A 4.2 m cleaning beam has two side members, and this part ties them together over a turning brush of 130 mm diameter. With x from the brush's centre plane, y up the sloping beam from the lower face of this part's web, and z from the module frames below, the brush's axis lies at z = 58; the members' inner faces stand at x = ±226, reach from z = 93.5 to 153.5, and hold M6 rivet nuts with 1 mm flanges at y = 22, z = 112.5 and 134.5. Cables pass at x = -130, z = 121 in an 18 mm grommet for a 24 mm hole, a wind lock's mount bolts on at x = 130 with two M6 screws 76 mm apart and in a storm pulls down with about 450 N and sideways with 190 N, and twists the web in its own plane with 20 N m, and a control box stands on top with M6 screws at x = ±185, y = 20. At the middle of the beam, a 10 mm plate with the wheels' and the brush's bearings is screwed to the web's lower face with four M6 screws, at x = ±92 and ±168, z = 121. It works outdoors, and 2,100 are needed a year, all alike.

One pattern serves every place along the beam, so each piece carries all the holes. It is laser-cut from 3 mm 5052, folded and anodised.

The web is 450 mm wide, which fits between the rivet nuts' flanges. Its ends fold into 36 mm ears for the M6 screws. The top folds into a 32 mm flange, with holes for pressed-in M6 nuts under the control box.

A 144 mm circle about the brush's axis cuts an arch into the lower edge and leaves 7 mm round the bristles. Over the brush the web is still 23.5 mm deep. The lock's 450 N at x = 130 gives about 21 N m there, its twist 10 N m more and its side pull 2 N m, and web and flange together see about 78 MPa, half of the 160 MPa at which 5052-H32 may yield.

Both cable ways, at x = ±130, have an M6 hole on each side. The lock's mount can therefore use the right-hand one, and the middle plate all four holes.

The part in CadQuery (millimetres):

```python
"""Rib. Bridges the brush; its web's lower face is y = 0."""

import cadquery as cq

SIDES = (-1, 1)
SKIN = 1.5
SHEET = 3
BEND_R = 4
CLEAR = {3: 3.4, 4: 4.5, 5: 5.5, 6: 6.6, 8: 9, 10: 11, 12: 13.5}
CLINCH = {4: (5.4, 7.9, 2), 5: (6.4, 8.7, 2), 6: (8.7, 11, 4)}  # hole, body, height
RIVET_NUT = {5: (7, 12, 8, 0.5), 6: (9, 14, 13, 1), 8: (11, 17, 15, 1.5)}  # hole, length, flange, its thickness
BEAM_HALF = 258
BEAM_TOP = 155
MEMBER_W = 30
FRAME_HALF, FRAME_TOP = BEAM_HALF - 2, BEAM_TOP - SKIN
RIB_HALF, RIB_BOTTOM, RIB_EAR, RIB_FLANGE = FRAME_HALF - MEMBER_W - RIVET_NUT[6][3], 96, 36, 32
EAR_SCREW_Y, EAR_SCREW_Z = 22, (112.5, 134.5)
WAY_X, WAY_Z, WAY_D, WAY_BOLTS = 130, 121, 24, 76  # cable ways, with a bolt hole on each side
RIB_BOLT_X = [s * WAY_X + t * WAY_BOLTS / 2 for s in SIDES for t in SIDES]
BOX_SCREW_X, BOX_SCREW_Y = 185, 20
BRUSH_D = 130
BRUSH_Z = 58


def flat_to(edge, t):
    """Where the flat ends before a square bend whose outside lies at edge."""
    return edge - BEND_R - t


def block(length, width, height, y, z, bends, r):
    """A block standing on z, with its front at y and its bends rounded."""
    return (
        cq.Workplane("XY", origin=(0, y, z))
        .box(length, width, height, centered=(True, False, False))
        .edges(bends)
        .fillet(r)
    )


web, shelf = flat_to(RIB_HALF, SHEET), flat_to(FRAME_TOP, SHEET)

# web with an ear at each end
ear_h = shelf - 2 - RIB_BOTTOM
ear_bends = "|Z and <Y"
ears = block(2 * RIB_HALF, RIB_EAR, ear_h, 0, RIB_BOTTOM, ear_bends, BEND_R + SHEET).cut(
    block(2 * (RIB_HALF - SHEET), RIB_EAR, ear_h, SHEET, RIB_BOTTOM, ear_bends, BEND_R)
)

# web with the flange along its top
flange_l, flange_h = 2 * (web - 10), FRAME_TOP - RIB_BOTTOM
flange_bend = "|X and <Y and >Z"
flange = block(flange_l, RIB_FLANGE, flange_h, 0, RIB_BOTTOM, flange_bend, BEND_R + SHEET).cut(
    block(flange_l, RIB_FLANGE, flange_h, SHEET, RIB_BOTTOM - SHEET, flange_bend, BEND_R)
)

web_holes = (
    cq.Workplane("XZ")
    .pushPoints([(0, BRUSH_Z)])
    .circle((BRUSH_D + 14) / 2)
    .extrude(-SHEET)
    .pushPoints([(s * WAY_X, WAY_Z) for s in SIDES])
    .circle(WAY_D / 2)
    .extrude(-SHEET)
    .pushPoints([(x, WAY_Z) for x in RIB_BOLT_X])
    .circle(CLEAR[6] / 2)
    .extrude(-SHEET)
)
ear_holes = (
    cq.Workplane("YZ", origin=(-RIB_HALF, 0, 0))
    .pushPoints([(EAR_SCREW_Y, z) for z in EAR_SCREW_Z])
    .circle(CLEAR[6] / 2)
    .extrude(2 * RIB_HALF)
)
flange_holes = (
    cq.Workplane("XY", origin=(0, 0, FRAME_TOP))
    .pushPoints([(s * BOX_SCREW_X, BOX_SCREW_Y) for s in SIDES])
    .circle(CLINCH[6][0] / 2)
    .extrude(-SHEET)
)

result = ears.union(flange).cut(web_holes).cut(ear_holes).cut(flange_holes)
```
